A wall charger's electronics sit in a tub; this lid closes it, and two covers then hide all but the lid's rim. Positions are x from the centreline, y from the case's lower edge, z from the tub's back.

- Tub: flat rim 3 mm wide at z 78, 224 × 348 mm outside. Towers 12 mm across with M4 threads end at z 75: (±88, 25), (±93, 80), (±96, 222), (±93, 332), (0, 335), (0, 19).
- Rim seal: sponge 3.1 mm thick, 3.6 mm wide, to be squeezed 25 to 40%.
- Wiring hatch: needs a 124 × 70 mm opening at (0, 72), a flat face at z 85 and M4 threads at (±44, 26/118). Its plate, 140 × 104 mm, lies at z 87 to 90.
- Control board: front face z 74, screws at (±45, 179/233).
- Light pipe: 62 × 16 mm flange at (0, 188), fingers 47 mm across behind it.
- Covers: 3 mm skirts, 4.5 mm inside the rim at the top and 0.9 mm at the foot; slots at (±55, 346.5), z 88 to 91; screws at (±85, 120), z 93, and upward at x 0, z 89.5.
- IP55, 5 J blow, 20,000 a year.

Sealing decides this part. A groove takes the sponge and leaves 2.1 mm above the tub's rim, so 3.1 mm of sponge is squeezed 1.0 / 3.1 = 32%. Ten wells land on the towers and stop the squeeze there, however hard the screws are tightened.

The screws pass through inside the sponge's ring, so each hole needs its own seal. A groove 1.2 mm deep round it squeezes a 1.5 mm O-ring by 20%.

It is injection moulded in flame-retardant polycarbonate, chosen for its toughness, with a 3 mm plate. Ribs 4 mm high on the front stiffen it and guide the covers' skirts.

A collar 2 mm thick stiffens the hatch opening. The hatch's insert holes are blind, so they cannot leak. A 0.6 mm recess locates the light pipe and holds its glue.

Two hooks carry the upper cover and a lug takes the lower cover's screw. Slides in the mould form their undersides and hole.

CAD program (CadQuery, mm):

```python
"""Lid."""

from math import radians, tan
import cadquery as cq

WIDTH, HEIGHT, CORNER = 230, 354, 25
WAIST, FOOT, SAG = 210, 216, 3.5  # the sides close in below the waist; the lower edge is bowed
WALL, RIB, GROOVE = 3, 1.8, 2.1
RIM, LID_TOP, FRONT = 78, 85, 110  # depths
BORDER, SEAM, SKIRT_DRAFT = 4.5, 127, 4
BAR_Y = 188
BAR_L = 52
TOWERS = [(s * x, y) for x, y in ((88, 25), (93, 80), (96, 222), (93, 332)) for s in (-1, 1)] + [(0, 335)]
SHORT_TOWER = (0, 19)  # its tower is shorter, as it stands over a recess in the tub's back
LID_SCREWS = [*TOWERS, SHORT_TOWER]
TOWER, RIBS_X, RIBS_Y = RIM - 3, (-75, -38, 38, 75), (55, 100, 155, 245, 295)
HOOKS, HOOK_Z = [(x, HEIGHT - BORDER - WALL) for x in (-55, 55)], LID_TOP + 3
EARS = [(-85, SEAM - 7), (85, SEAM - 7)]
EAR_Z = 93
COVER_SCREW_Z = 89.5
LUG_Y = 4.5
HATCH_Y, OPENING, COAMING = 72, (124, 70), LID_TOP - 11.5  # wiring hatch
HATCH_SCREWS = [(x, y) for x in (-44, 44) for y in (-46, 46)]
PIPE_Z, PIPE_FLANGE = LID_TOP - 0.6, (BAR_L + 10, 16)
PCB = 1.6
CONTROL_AT = (0, BAR_Y, 72.4)
CONTROL_HOLES = [(x, y) for x in (-45, 45) for y in (-9, 45)]


def shifted(spots, origin):
    return [(x + origin[0], y + origin[1]) for x, y in spots]


def placed(solid, spots):
    """A copy of the solid at each spot."""
    return cq.Workplane().pushPoints(spots).eachpoint(lambda loc: solid.moved(loc))


def pegs(spots, d, tip, root, draft=0.6):
    """Drafted bosses or cored holes: d across at the tip, wider toward the root."""
    radii = (d / 2 + abs(tip - root) * tan(radians(draft)), d / 2)
    low, high = radii if root < tip else radii[::-1]
    return placed(cq.Solid.makeCone(low, high, abs(tip - root), cq.Vector(0, 0, min(tip, root))), spots)


def pads(spots, length, width, tip, root, draft=0.7):
    """Drafted ribs, lugs or pockets: length by width at the tip, wider toward the root."""
    more = 2 * abs(tip - root) * tan(radians(draft))
    pad = (
        cq.Workplane(origin=(0, 0, root))
        .rect(length + more, width + more)
        .workplane(offset=tip - root)
        .rect(length, width)
        .loft(ruled=True)
    )
    return placed(pad.val(), spots)


def turned(*profile):
    """A solid of revolution about z from (diameter, z) corners."""
    return cq.Workplane("XZ").polyline([(d / 2, z) for d, z in profile]).close().revolve(360, (0, 0), (0, 1))


def outline(z, inset=0, border=0):
    """The case seen from the front, moved in by inset. The border narrows toward the lower edge."""
    half, foot, top, low = WIDTH / 2 - inset - border, FOOT / 2 - inset - border / 2, HEIGHT - inset - border, inset + border / 5
    dx, dy = half - foot, WAIST - low - SAG
    bend = (dx**2 + dy**2) / (2 * dx)  # the lower sides leave the waist upright
    wire = (
        cq.Workplane(origin=(0, 0, z))
        .moveTo(-half, WAIST)
        .lineTo(-half, top)
        .lineTo(half, top)
        .lineTo(half, WAIST)
        .radiusArc((foot, low + SAG), bend)
        .threePointArc((0, low), (-foot, low + SAG))
        .radiusArc((-half, WAIST), bend)
        .close()
        .val()
    )
    face = cq.Face.makeFromWires(wire)
    corners = [v for v in face.Vertices() if abs(v.Y - WAIST) > 1]
    return face.fillet2D(CORNER - inset - border * 0.8, corners).outerWire()


def slab(z0, z1, inset, draft, border=0):
    """The outline drawn from z0 to z1, narrowing by the draft."""
    wires = [outline(z, inset + abs(z - z0) * tan(radians(draft)), border) for z in (z0, z1)]
    return cq.Workplane(obj=cq.Solid.makeLoft(wires, True))


def band(outer, inner, z0, z1):
    return slab(z0, z1, outer, 1).cut(slab(z0, z1, inner, -1))


def plaque(spot, size, corner, grow, start, end, draft=1):
    """A rounded rectangle, moved out by grow, that narrows from start to end."""
    sketch = cq.Sketch().rect(size[0] + 2 * grow, size[1] + 2 * grow).vertices().fillet(corner + grow)
    return cq.Workplane(origin=(*spot, start)).placeSketch(sketch).extrude(end - start, taper=draft)


under = LID_TOP - WALL
ribs = (  # stiffen the plate and guide the covers' skirts
    cq.Workplane()
    .union(pads([(0, y) for y in RIBS_Y], WIDTH, RIB, LID_TOP + 4, LID_TOP - 1))
    .union(pads([(x, HEIGHT / 2) for x in RIBS_X], RIB, HEIGHT - 80, LID_TOP + 4, LID_TOP - 1))
    .cut(pads([(0, HATCH_Y)], OPENING[0] + 19, OPENING[1] + 37, under, LID_TOP + 5))
    .intersect(slab(under, FRONT, WALL + 0.3, SKIRT_DRAFT, BORDER))
)

lid = cq.Workplane(obj=cq.Solid.makeLoft([outline(RIM - 2), outline(under, 0.15), outline(LID_TOP, 0, BORDER)], True))
lid = lid.cut(slab(RIM - 2, under, 8.5, 1))
lid = lid.cut(band(2.4, 6.6, RIM - 2, RIM + GROOVE))  # gasket groove
lid = lid.union(ribs)
lid = lid.union(pegs(LID_SCREWS, 15, TOWER, under + 1, 1))
lid = lid.cut(pegs(LID_SCREWS, 10.5, RIM, LID_TOP, 1))
lid = lid.cut(pegs(LID_SCREWS, 4.7, TOWER, RIM))
# grooves for the O-rings that seal the screws; they cling to the core
ring = turned((8.2, 0), (12.4, 0), (12.35, 1.2), (8.25, 1.2)).translate((0, 0, TOWER))
lid = lid.cut(placed(ring.val(), LID_SCREWS))
lid = lid.union(plaque((0, HATCH_Y), OPENING, 6, 2, under + 1, COAMING))  # collar of the wiring hatch
lid = lid.cut(plaque((0, HATCH_Y), OPENING, 6, 0, LID_TOP, COAMING))
lid = lid.union(pegs(shifted(HATCH_SCREWS, (0, HATCH_Y)), 10, COAMING, under + 1))
lid = lid.cut(cq.Workplane(origin=(0, HATCH_Y, LID_TOP)).pushPoints(HATCH_SCREWS).circle(2.5).extrude(-9.5))
lid = lid.union(pegs(shifted(CONTROL_HOLES, CONTROL_AT), 6.5, CONTROL_AT[2] + PCB, under + 1))
lid = lid.cut(pegs(shifted(CONTROL_HOLES, CONTROL_AT), 2.2, under + 0.7, CONTROL_AT[2] + PCB))
lid = lid.union(pegs(EARS, 7.5, EAR_Z, under + 1))
lid = lid.cut(pegs(EARS, 2.7, LID_TOP - 0.5, EAR_Z))
lid = lid.cut(pads([(0, BAR_Y)], BAR_L, 6, under, LID_TOP))
lid = lid.cut(plaque((0, BAR_Y), PIPE_FLANGE, 3, 0.1, LID_TOP, PIPE_Z))  # locates the light pipe and holds its glue
lid = lid.union(pads(shifted(HOOKS, (0, -1.8)), 16, 2.5, HOOK_Z + 2.6, under + 1))  # hooks for the upper cover
lid = lid.union(pads(shifted(HOOKS, (0, -0.2)), 15, 3, HOOK_Z + 2.6, HOOK_Z + 0.3))
lid = lid.union(pads([(0, LUG_Y + 3.6)], 8, 7, COVER_SCREW_Z + 4, under + 1))  # lug for the lower cover's screw
lid = lid.cut(cq.Workplane("XZ", origin=(0, LUG_Y + 4.5, COVER_SCREW_Z)).circle(2).extrude(5.5, both=True))

result = lid
```
